Design the left half of the lower torso cover for a counter-top robot figure. It is seen from close by, wiped daily and carries only itself.

Datum: deck level, middle plane; x up, y rearward.
- The right half meets it at the middle plane.
- A breast panel is bonded on above a line through (227, −104), (300, −89), (388, −62) and (403, −25), then level round the back.
- Inside stands a welded steel post, 25 mm deep and 50 mm wide, centred at y −62. M3 threads are at (108, −62) in its side, 25 mm from the middle plane, and at (56, −18) in a gusset face 28 mm out. These may sit up to 1 mm out of place.
- A turret turns beside it: stay within 58 mm of the middle plane up to x 210.
- Gloss white; 40 a year; no money for a mould.

A doubly curved skin with bosses inside, 40 times a year and without a mould, points to sintered PA12, sanded and painted gloss white. The wall is 3 mm, but up to 8 mm on the front above the foot, where a tongue stands 5 mm proud and the inside stays plain.

Two tapered bosses reach in to the post and the gusset, so tightening a screw presses the boss on steel and doesn't bend the skin. Their bores are 5 mm for M3 collar screws. That gives 1 mm of float each way, which takes up that error and lets the seam be lined up before tightening. The heads sit in flared dimples.

The edge stops 0.25 mm short of the middle plane, so two halves leave an even 0.5 mm seam, less the paint.

Along the side of the breast line, a tongue 1.8 mm thick reaches 4.5 mm behind the panel, with 0.4 mm left for glue. It lines up the two skins and gives the bond an area that a butt joint of 3 mm walls would lack. The foot is cut open where the post comes in.

The model, in FreeCAD:

```python
"""Torso shell left."""

import math
import FreeCAD as App
import Part
from FreeCAD import Vector

WALL, SEAM = 3, 0.25
TORSO_RIBS = ((57, -88, 57, 30, 54, 2.9, 0.13), (110, -86, 110, -6, 51, 2.9, 0.07), (170, -89, 170, -35, 46, 2.9, 0), (235, -101, 235, -42, 47, 2.9, -0.04),
              (315, -103, 320, -38, 54, 2.9, -0.02), (378, -99, 412, 4, 64, 2.8, 0.07), (420, -93, 479, 63, 81, 2.8, 0.16), (460, -86, 548, 103, 93, 2.8, 0.22))
TORSO_ENDS = ((26, 2.8), (35, 3, 18))
TONGUES = ((229, 470, 36, 0.08, 5), (42, 190, 38, 0, 5))
TORSO_SCREWS = ((56, -18, 50), (108, -62, 44))
TORSO_HOLE = (5, 4.8)  # bore and radius of the seat; the torso's screws float 1 each way under their collars
BREAST_LAP, LAP_THICK, LAP_GLUE = 4.5, 2.2, 0.4  # a tongue behind the breast panel's edge
BREAST_EDGE = ((227, -104), (232, -96), (250, -91), (300, -89), (350, -83), (388, -62), (403, -25))  # runs on round the side, so that each length fits the printer
NECK_Y = 25
BASE_THICK = 8
FOOT_THICK = 5
GUSSET = 3
POST = (25, 50)
POST_PATH = ((FOOT_THICK - BASE_THICK, -62), (400, -62), (473, NECK_Y), (585, NECK_Y))  # above the foot


def polar(radius, angle, centre=(0, 0)):
    return centre[0] + radius * math.cos(math.radians(angle)), centre[1] + radius * math.sin(math.radians(angle))


def block(x, y, z):
    """A box between two values on each axis."""
    return Part.makeBox(x[1] - x[0], y[1] - y[0], z[1] - z[0], Vector(x[0], y[0], z[0]))


def end_ribs(rib, depth, full, lean=0):
    """Ribs that round off an end beyond this rib, tip first; full: 2 a dome, 5 a barrel with round edges; lean: toward the back."""
    x0, y0, x1, y1, half, n, skew = rib
    heading, ribs = math.degrees(math.atan2(x0 - x1, y1 - y0)) + lean, []
    for f in (0.12, 0.22, 0.35, 0.5, 0.65, 0.8, 0.92):
        s = math.sqrt(1 - f * f)
        x, y = polar(depth * s, heading, ((x0 + x1) / 2, (y0 + y1) / 2))
        dx, dy = f * (x1 - x0) / 2, f * (y1 - y0) / 2
        ribs.append((x - dx, y - dy, x + dx, y + dy, half * (1 - s ** full) ** (1 / full), n, skew * f))
    return ribs


def faired(ribs, spacing):
    """Ribs at even steps on fair curves through the given ones."""
    steps = [math.dist(a[:5], b[:5]) for a, b in zip(ribs, ribs[1:])]
    rates = [[(v - u) / h for u, v in zip(a, b)] for a, b, h in zip(ribs, ribs[1:], steps)]
    slopes = [rates[0], *([(p * k + q * h) / (h + k) for p, q in zip(a, b)] for a, b, h, k in zip(rates, rates[1:], steps, steps[1:])), rates[-1]]
    count, out = max(round(sum(steps) / spacing), 2 * len(ribs) - 4), []
    for i in range(count):
        s, k = i * sum(steps) / (count - 1), 0
        while k < len(steps) - 1 and s > steps[k]:
            s, k = s - steps[k], k + 1
        t, h = s / steps[k], steps[k]
        out.append([(1 + 2 * t) * (1 - t) ** 2 * a + t * (1 - t) ** 2 * h * p + t * t * (3 - 2 * t) * b + t * t * (t - 1) * h * q
                    for a, b, p, q in zip(ribs[k], ribs[k + 1], slopes[k], slopes[k + 1])])
    return out


def ease(t):
    t = min(max(t, 0), 1)
    return t * t * (3 - 2 * t)


def tongue_height(point, tip, faded, half, widening, height):
    above = point.x - tip - half
    inside = half + widening * max(above, 0) - math.hypot(min(above, 0), point.z)
    return height * ease(0.5 + inside / 11) * ease((faded - point.x) / (faded - tip - half))


def rib_points(rib, count, tongues):
    """Half a rib, from its belly point over the side to its back point."""
    x0, y0, x1, y1, half, n, skew = rib
    points = []
    for k in range(count + 1):
        c, s = -math.cos(k * math.pi / count), abs(math.sin(k * math.pi / count))
        size = (abs(c) ** n + s ** n) ** (1 / n)
        c, s = c / size, s / size
        point = Vector((x0 + x1 + c * (x1 - x0)) / 2, (y0 + y1 + c * (y1 - y0)) / 2, s * half * (1 + skew * c))
        points.append(point - Vector(0, ease(-3 * c) * sum(tongue_height(point, *tongue) for tongue in tongues), 0))
    return points


def clamped_spline(points, start, end):
    """A cubic spline that passes its points at 0, 1, 2 and so on, with the given derivatives at its ends."""
    last = len(points) - 1
    first, final = points[0] + start * (1 / 3), points[-1] - end * (1 / 3)
    inner = list(points[1:-1])
    inner[0] = inner[0] - first * 0.25
    inner[-1] = inner[-1] - final * 0.25
    pivots = [7 / 12, *[2 / 3] * (last - 3), 7 / 12]
    for i in range(1, last - 1):
        factor = 1 / 6 / pivots[i - 1]
        pivots[i] -= factor / 6
        inner[i] = inner[i] - inner[i - 1] * factor
    inner[-1] = inner[-1] * (1 / pivots[-1])
    for i in range(last - 3, -1, -1):
        inner[i] = (inner[i] - inner[i + 1] * (1 / 6)) * (1 / pivots[i])
    curve = Part.BSplineCurve()
    curve.buildFromPolesMultsKnots([points[0], first, *inner, final, points[-1]], [4, *[1] * (last - 1), 4],
                                   [float(k) for k in range(last + 1)], False, 3)
    return curve


def skin(ribs, ends, wall=0, below=0, tongues=()):
    """The +z half of a body lofted through its ribs; with a wall, the room inside it. It reaches `below` past the seam."""
    (start, end), (spacing, last) = ends, (4.5, 36) if tongues else (16, 16)
    ribs = [*end_ribs(ribs[0], -start[0], start[1]), *ribs, *end_ribs(ribs[-1], *end)[::-1]]
    net, wires = [rib_points(rib, last, tongues) for rib in faired(ribs, spacing)], []
    for i, row in enumerate(net):
        before, after = net[max(i - 1, 0)], net[min(i + 1, len(net) - 1)]
        ahead, points = (row[-1] - row[0]).cross(Vector(0, 0, 1)).normalize(), []
        for k, point in enumerate(row):
            across = row[k + 1] - row[k - 1] if 0 < k < last else Vector(0, 0, last / 2 - k)
            inward = across.cross(after[k] - before[k]).normalize()
            if i in (0, len(net) - 1):
                inward = inward + ahead * ((-1 if i else 1) - inward.dot(ahead))
            points.append(point + inward * wall - Vector(0, 0, below * (k in (0, last))))
        curve = clamped_spline(points, Vector(0, 0, (points[1] - points[0]).Length), Vector(0, 0, -(points[-1] - points[-2]).Length))
        wires.append(Part.Wire([curve.toShape(), Part.LineSegment(points[-1], points[0]).toShape()]))
    return Part.makeLoft(wires, True, False, False, 8)


def room(ribs, ends, screws, foot):
    """The hollow of a shell, less the bosses that stand on the frame at `foot`."""
    hollow = skin(ribs, ends, WALL, 0.4)
    for (x, y, seat), z in zip(screws, foot):
        hollow = hollow.cut(Part.makeCone(4.5, 10, seat + 12 - z, Vector(x, y, z)))
    return hollow


def dimples(shape, screws, sizes):
    """Flared recesses for the screw heads."""
    bore, seat = sizes
    outline = Part.makePolygon([Vector(7.5, 0, 7), Vector(8, 0, 16), Vector(0, 0, 16), Vector(0, 0, 0), Vector(seat, 0, 0)])
    flare = Part.Arc(Vector(seat, 0, 0), Vector(seat + 0.37 * (7.5 - seat), 0, 3.8), Vector(7.5, 0, 7))
    dimple = Part.Face(Part.Wire([*outline.Edges, flare.toShape()])).revolve(Vector(0, 0, 0), Vector(0, 0, 1), 360)
    for x, y, z in screws:
        shape = shape.cut(dimple.translated(Vector(x, y, z)))
        shape = shape.cut(Part.makeCylinder(bore / 2, 200, Vector(x, y, 0)))
    return shape


def torso_half():
    half = skin(TORSO_RIBS, TORSO_ENDS, tongues=TONGUES)
    half = half.cut(room(TORSO_RIBS, TORSO_ENDS, TORSO_SCREWS, (POST[1] / 2 + GUSSET, POST[1] / 2)))
    half = half.cut(block((0, 46), (POST_PATH[0][1] - POST[0] / 2 - 1.5, -6), (-5, POST[1] / 2 + GUSSET + 1.5)))  # the post comes in
    half = dimples(half, TORSO_SCREWS, TORSO_HOLE)
    return half.cut(block((-50, 700), (-200, 200), (-50, SEAM)))


def breast_side(past=0):
    """All that lies on the breast panel's side of the crease beside the tongue, from `past` beyond that crease."""
    z = -120
    points = [Vector(x, y, z) for x, y in BREAST_EDGE]
    crease = Part.BSplineCurve()
    crease.interpolate(points)
    if past:
        length = crease.length()
        places = [crease.parameterAtDistance(length * (k / 12), crease.FirstParameter) for k in range(1, 13)]
        points = [crease.value(u) + Vector(0, 0, -past).cross(crease.tangent(u)[0]) for u in places]
        crease = Part.BSplineCurve()
        crease.interpolate(points)
    low, high = points[0].x, points[-1].x
    border = Part.makePolygon([points[-1], Vector(high, 150, z), Vector(620, 150, z), Vector(620, -130, z), Vector(low, -130, z), points[0]])
    return Part.Face(Part.Wire([crease.toShape(), *border.Edges])).extrude(Vector(0, 0, 240))


def torso_band(past, walls):
    """A strip along the crease, between two distances from it and two depths under the skin."""
    band = breast_side(past[0]).cut(breast_side(past[1]))
    band = band.cut(block((0, BREAST_EDGE[2][0] - walls[0]), (-140, 0), (-130, 130)))
    band = band.cut(block((0, 700), (-200, 200), (-130, TONGUES[0][2] + walls[0])))  # it ends square, where the wall turns to front and back
    band = band.common(skin(TORSO_RIBS, TORSO_ENDS, walls[0], 0.4))
    return band.cut(skin(TORSO_RIBS, TORSO_ENDS, walls[1], 0.4))


def make_torso_shell_right():
    shell = torso_half().cut(breast_side())
    shell = shell.fuse(torso_band((-6, -0.6), (WALL - 1, WALL + 1)))
    shell = shell.fuse(torso_band((-4, BREAST_LAP), (WALL + LAP_GLUE, WALL + LAP_THICK)))
    return shell.removeSplitter()


shell = make_torso_shell_right()

result = shell.mirror(Vector(0, 0, 0), Vector(0, 0, 1))
Part.show(result)
```
